A mopping robot carries its water in a built-in container, filled from above. Datum: the filler's axis, at the height of the chassis bosses; x across, y to the rear, z up.

- Contents: at least 230 ml of tap water.
- Room: x -86 to 26, y -46.5 to 20.5, z from -2, where ribs of the chassis end, up to 50. A magnet's pocket in the top shell, 12 mm across, hangs down to z 49 at (-70, -34). Below z 15 it extends forward to y -58 and, between x -18 and 12, back to y 32.
- Bosses for 2.9 mm screws: (-58, -51) and (-3, 24), tops at z 0.
- Filler: passes a 23 mm hole in the top shell, whose dish has its underside at z 50 and its floor at z 52. The mouth must stand above that floor, at z 56 at most. A silicone plug with an 18.8 mm bead and a 1 mm vent closes it; a foam ring seals round it, under the dish.
- Outlet: silicone hose of 3 mm bore to a pump at x 9, z 3.5, ahead of the container.
- Electronics lie nearby, so no leaks. 50,000 a year.

A hollow box can't leave a mould in one piece, so I mould the tank in ABS open at the bottom and weld a flat floor into place. The weld is one plane seam, and every other wall is whole.

The box is 105 x 65 x 48 mm with 2.5 mm walls. Inside, about 99 x 59 x 45.5 mm less the rounded corners makes some 260 ml. The top ends 2 mm below the shell's dish, which is the room for the squeezed foam ring.

The neck is 22 mm outside and 18 inside, so the plug's bead is squeezed by 0.8. Its mouth stands 3.5 above the dish's floor, and spilled water doesn't run back in.

The hose goes on a 3.5 mm spigot, 8 long, stretched from its 3 mm bore. A slide forms the spigot and its 1.7 mm hole. As the hole lies just above the floor, some 16 ml can't be drawn. Two lugs, level with the tank's lower edge, take the screws.

CAD program (FreeCAD, mm):

```python
"""Tank. The brief's datum lies at x -52, y 296, z 36 here; the axes point the same way."""

import math

import FreeCAD as App
import Part
from FreeCAD import Vector

WALL = 2.5
DRAFT, RIB_DRAFT = 1.0, 0.6
CLEAR = 3.2
TANK, TANK_Z0, TANK_Z1, TANK_SCREWS, FILLER = (-134, -29, 250, 315), 36, 84, [(-110, 245), (-55, 320)], (-52, 296)
NECK_Z = TANK_Z1 + 7.5
HOSE_Z = 39.5
HOSE_X = (-43, -21)
HOSE_TAIL = 3.5

X, Y, Z = Vector(1, 0, 0), Vector(0, 1, 0), Vector(0, 0, 1)


def rect(x0, x1, y0, y1, z, r):
    """A rectangular wire with rounded corners at height z."""
    corners = [(x0 + r, y0 + r, 180), (x1 - r, y0 + r, 270), (x1 - r, y1 - r, 0), (x0 + r, y1 - r, 90)]
    arcs = [Part.makeCircle(r, Vector(x, y, z), Z, angle, angle + 90) for x, y, angle in corners]
    edges = []
    for arc, following in zip(arcs, arcs[1:] + arcs[:1]):
        edges += [arc, Part.makeLine(arc.Vertexes[-1].Point, following.Vertexes[0].Point)]
    return Part.Wire(edges)


def box(x0, x1, y0, y1, z0, z1, r, draft):
    """A box with rounded corners that narrows towards z1."""
    lean = (z1 - z0) * math.tan(math.radians(draft))
    return Part.makeLoft([
        rect(x0, x1, y0, y1, z0, r),
        rect(x0 + lean, x1 - lean, y0 + lean, y1 - lean, z1, r - lean),
    ], True, True)


def post(base, axis, d, h, draft):
    """A round post, d across at its base, that narrows along the axis."""
    return Part.makeCone(d / 2, d / 2 - h * math.tan(math.radians(draft)), h, base, axis)


def screw_tab(x, y):
    """A tab with a round end about the screw, running 6 mm into the tank wall."""
    side = math.copysign(1, FILLER[1] - y)
    a, b = Vector(x - 4, y, TANK_Z0), Vector(x + 4, y, TANK_Z0)
    c, d = b + Y * (6 * side), a + Y * (6 * side)
    end = Part.Arc(a, Vector(x, y - 4 * side, TANK_Z0), b).toShape()
    wire = Part.Wire([end, Part.makeLine(b, c), Part.makeLine(c, d), Part.makeLine(d, a)])
    return Part.Face(wire).extrude(Z * WALL)


def tank_outlet():
    return post(Vector(HOSE_X[0], TANK[2] - 9, HOSE_Z), Y, 1.7, 12, RIB_DRAFT)


x0, x1, y0, y1 = TANK

body = box(x0, x1, y0, y1, TANK_Z0, TANK_Z1, 12, DRAFT)
neck = post(Vector(*FILLER, TANK_Z1), Z, 22, NECK_Z - TANK_Z1, DRAFT)
hose_tail = Part.makeCylinder(HOSE_TAIL / 2, 10, Vector(HOSE_X[0], y0 - 8, HOSE_Z), Y)
tank = body.multiFuse([neck, hose_tail] + [screw_tab(x, y) for x, y in TANK_SCREWS]).removeSplitter()

cavity = box(x0 + WALL, x1 - WALL, y0 + WALL, y1 - WALL, TANK_Z0, TANK_Z1 - WALL, 12 - WALL, DRAFT)
filler_hole = post(Vector(*FILLER, NECK_Z), -Z, 18, NECK_Z - (TANK_Z1 - 3), -RIB_DRAFT)
screw_holes = [Part.makeCylinder(CLEAR / 2, 50, Vector(x, y, 0)) for x, y in TANK_SCREWS]
for tool in [cavity, filler_hole, tank_outlet()] + screw_holes:
    tank = tank.cut(tool)

result = tank.removeSplitter()
Part.show(result)
```
